Two power modules of a motor drive give off 440 W into this part, which must pass it to 75 m³/h of dusty air at up to 50 °C and keep their seat cool. In mm, with x and h from the drive's middle and d from the wall, the seat lies at d 88; on 0.1 of paste it takes a 122 x 62 module at x 9.2, h -55, with M5 screws at 110 x 50, and a 107.5 x 45 one at x -11.4, h 6, with two at 93. M4 screws enter at x ±60 and ±78, h -98 and 38, at x ±6, h -98, and sideways at h -85 and 25, d 81.5, from a steel channel 164 wide inside, with its floor at d 1.5 and bends of 1.5 inside radius; fans end at h -115.5, capacitors begin at h 50, and 20,000 are made yearly.

With 440 W to shed in a space 86.5 mm deep, fin surface decides the design. I skive the fins from a block of 6063-T6: 52 of them, 0.8 thick, 72.5 high and 150 long, give 52 x 2 x 0.0725 x 0.150 = 1.13 m². An extrusion with gaps a tenth of the fin height and 1.5 thick fins has room for only 19, or 0.41 m². I estimate 0.07 K/W, still to be tested, so the base runs 440 x 0.07 = 31 K over the inlet air.

The base is 13 thick. The M5 holes are drilled 11.3 deep at full diameter, and the 118° point of the 4.2 drill goes 2.1 / tan 59° = 1.3 deeper, so 0.4 remains under them and none opens into the duct, as long as depth and base thickness together err by less than that. The side threads sit in the middle of that thickness.

The sink is 163.6 wide. At 164, like the channel, it would have no play, and the tips of its outer fins would run 0.08 into the bends; now they clear them by 0.1. The side screws draw the channel's walls in by the 0.2 left on each side.

A length of 150 holds both modules and the outer screws, and leaves 10.5 to the fans and 5 to the capacitors. The seat is milled after skiving, because 0.1 of paste fills only small errors of flatness.

CAD program (CadQuery, mm):

```python
"""Heat sink. The origin is the middle of the seat, at x 0, h -30, d 88 on the drive; X runs with x, Y with h and Z with d."""

import cadquery as cq

STEP_D = 88
SINK_X, SINK_L, SINK_H, SINK_BASE = 81.8, 150, -30, 13  # SINK_X is half the width, 0.2 less than half the channel's
FIN_COUNT, FIN_T, FIN_H = 52, 0.8, 72.5
FIN_PITCH = (2 * SINK_X - FIN_T) / (FIN_COUNT - 1)
M4_TAP, M5_TAP = (4, 0.7, 8, 9.5), (5, 0.8, 10, 11.3)  # thread, pitch, depth tapped, depth drilled
SINK_SCREW_H, SINK_SCREW_D = (SINK_H - 55, SINK_H + 55), STEP_D - SINK_BASE / 2
MODULE_GRID = 3.81
INVERTER_AT = (9.2, -55)
RECTIFIER_AT = (-3 * MODULE_GRID, 6)
INVERTER_HOLES = [(x, y) for x in (-55, 55) for y in (-25, 25)]
RECTIFIER_HOLES = [(-46.5, 0), (46.5, 0)]
MODULE_SCREWS = [(x + u, h + v) for (x, h), fixings in ((INVERTER_AT, INVERTER_HOLES), (RECTIFIER_AT, RECTIFIER_HOLES)) for u, v in fixings]
POST_X = 78
LOW_SPACERS, HIGH_SPACERS = ([(-POST_X, h), (POST_X, h)] for h in (-98, 38))
DECK_SCREWS = [(x, h) for x in (-60, 60) for _, h in (LOW_SPACERS[0], HIGH_SPACERS[0])]
BOND_SCREWS = [(-6, -98), (6, -98)]
SINK_M5, SINK_M4 = ([(x, h - SINK_H) for x, h in places] for places in (MODULE_SCREWS, BOND_SCREWS + LOW_SPACERS + HIGH_SPACERS + DECK_SCREWS))


def tapped_holes(body, plane, places, tap):
    thread, pitch, tapped, drilled = tap
    for diameter, depth in ((thread, tapped), (thread - pitch, drilled)):
        holes = cq.Workplane(plane).pushPoints(places).circle(diameter / 2).extrude(-depth)
        body = body.cut(holes)
    return body


part = cq.Workplane("XY").rect(2 * SINK_X, SINK_L).extrude(-SINK_BASE)
part = tapped_holes(part, cq.Plane.XY(), SINK_M5, M5_TAP)
part = tapped_holes(part, cq.Plane.XY(), SINK_M4, M4_TAP)
for side in (-1, 1):
    edge = cq.Plane(origin=(side * SINK_X, 0, SINK_SCREW_D - STEP_D), xDir=(0, 1, 0), normal=(side, 0, 0))
    part = tapped_holes(part, edge, [(h - SINK_H, 0) for h in SINK_SCREW_H], M4_TAP)

fins = (
    cq.Workplane("XY", origin=(0, 0, -SINK_BASE))
    .rarray(FIN_PITCH, 1, FIN_COUNT, 1)
    .rect(FIN_T, SINK_L)
    .extrude(-FIN_H)
)

result = part.union(fins)
```
